- Bevel planet for the small differentials that share one motor's torque between four prosthetic fingers.
- Datum: the point where the planet's pin crosses the row's axis at 90 degrees.
- Meshes with two equal side gears: 14 teeth, module 0.85, pressure angle 25 degrees, pitch cone 54.5 degrees from their axis.
- Turns on a hardened 3 mm pin.
- Outward thrust goes to a flat in the carrier, 6.75 mm from the datum; beside the flat the carrier's bore is 14.8 mm.
- Inward, a hub ends at 3.7 mm.
- Worst load, at rest: 4.1 N m about the row's axis for each planet. In use it turns slowly, in grease.
- The shop's hobber cannot cut cones; a small mould is affordable.
- 2,400 a year.

The planet's cone is what the side gears leave, 90 - 54.5 = 35.5 degrees, which gives 14 × tan 35.5° = 10 teeth. On that cone they behave like 12 teeth of a spur gear. At 25 degrees of pressure angle that is just enough to avoid undercut.

Cones can't be hobbed here, and 2,400 a year carries a small mould, so it is metal injection moulded in 42CrMo4, reamed and hardened. The load is 4.1 N m at about 4.9 mm, or 840 N on the pin. Over 3 × 2.85 mm of bore that makes 98 MPa.

The bore is 3.07 mm. The back is a 5.8 mm flat at 6.7 mm, 0.05 mm from the carrier's flat, and then slopes away to stay inside the 14.8 mm bore. The toe stops at 3.85 mm, 0.15 mm clear of the hub. The planet could only leave the mesh outward, and there the carrier's flat stops it after 0.05 mm.

CAD program (CadQuery, mm):

```python
"""Planet."""

import math
import cadquery as cq

BACKLASH = 0.05
BEVEL_MODULE, BEVEL_PRESSURE, SIDE_TEETH, PLANET_TEETH = 0.85, 25, 14, 10
SIDE_CONE = math.degrees(math.atan(SIDE_TEETH / PLANET_TEETH))
PLANET_TOE = 3.85
PLANET_TOP = 6.7
PLANET_BORE = 3.07
PLANET_BACK = [(0, PLANET_TOP), (2.9, PLANET_TOP), (3.5, 6.45), (5, 5.4)]


def polar(r, degrees):
    return r * math.cos(math.radians(degrees)), r * math.sin(math.radians(degrees))


def teeth(module, count, cone, backlash=BACKLASH, pressure=20, root=1.25):
    """Involute teeth, the first on the x axis: a bevel gear's section, 1 from its apex."""
    shrink = math.cos(math.radians(cone))
    pitch_r = module * count / 2 / shrink
    base_r, root_r, tip_r = pitch_r * math.cos(math.radians(pressure)), pitch_r - root * module, pitch_r + module
    step = 2 * math.pi / count

    def involute(r):
        a = math.acos(min(base_r / r, 1))
        return math.tan(a) - a

    def half(r):
        return ((math.pi * module / 2 - backlash) / 2 / pitch_r + involute(pitch_r) - involute(r)) / shrink

    def size(r):
        return r * shrink / (pitch_r * shrink / math.tan(math.radians(cone)) - (r - pitch_r) * math.sin(math.radians(cone)))

    def spot(r, angle):
        return polar(size(r), math.degrees(angle))

    wire = cq.Workplane("XY").moveTo(*spot(root_r, -half(root_r)))
    for k in range(count):
        mid = k * step
        wire = (
            wire.lineTo(*spot(base_r, mid - half(base_r)))
            .threePointArc(spot(pitch_r, mid - half(pitch_r)), spot(tip_r, mid - half(tip_r)))
            .threePointArc(spot(tip_r, mid), spot(tip_r, mid + half(tip_r)))
            .threePointArc(spot(pitch_r, mid + half(pitch_r)), spot(base_r, mid + half(base_r)))
            .lineTo(*spot(root_r, mid + half(root_r)))
            .threePointArc(spot(root_r, mid + step / 2), spot(root_r, mid + step - half(root_r)))
        )
    return wire.close().val()


def bevel_gear(count, cone, toe, *back):
    """Straight teeth between a flat toe and a turned back."""
    wire = teeth(BEVEL_MODULE, count, cone, pressure=BEVEL_PRESSURE)
    sections = [
        wire.transformGeometry(cq.Matrix([[z, 0, 0, 0], [0, z, 0, 0], [0, 0, z, z], [0, 0, 0, 1]]))
        for z in (toe - 0.2, back[0][1] + 0.2)
    ]
    blank = (
        cq.Workplane("XZ")
        .polyline([(0, toe), (back[-1][0], toe), *reversed(back)])
        .close()
        .revolve(360, (0, 0), (0, 1))
    )
    return cq.Workplane(obj=cq.Solid.makeLoft(sections, True)).intersect(blank)


bore = cq.Workplane("XY").circle(PLANET_BORE / 2).extrude(PLANET_TOP)

result = bevel_gear(PLANET_TEETH, 90 - SIDE_CONE, PLANET_TOE, *PLANET_BACK).cut(bore)
```
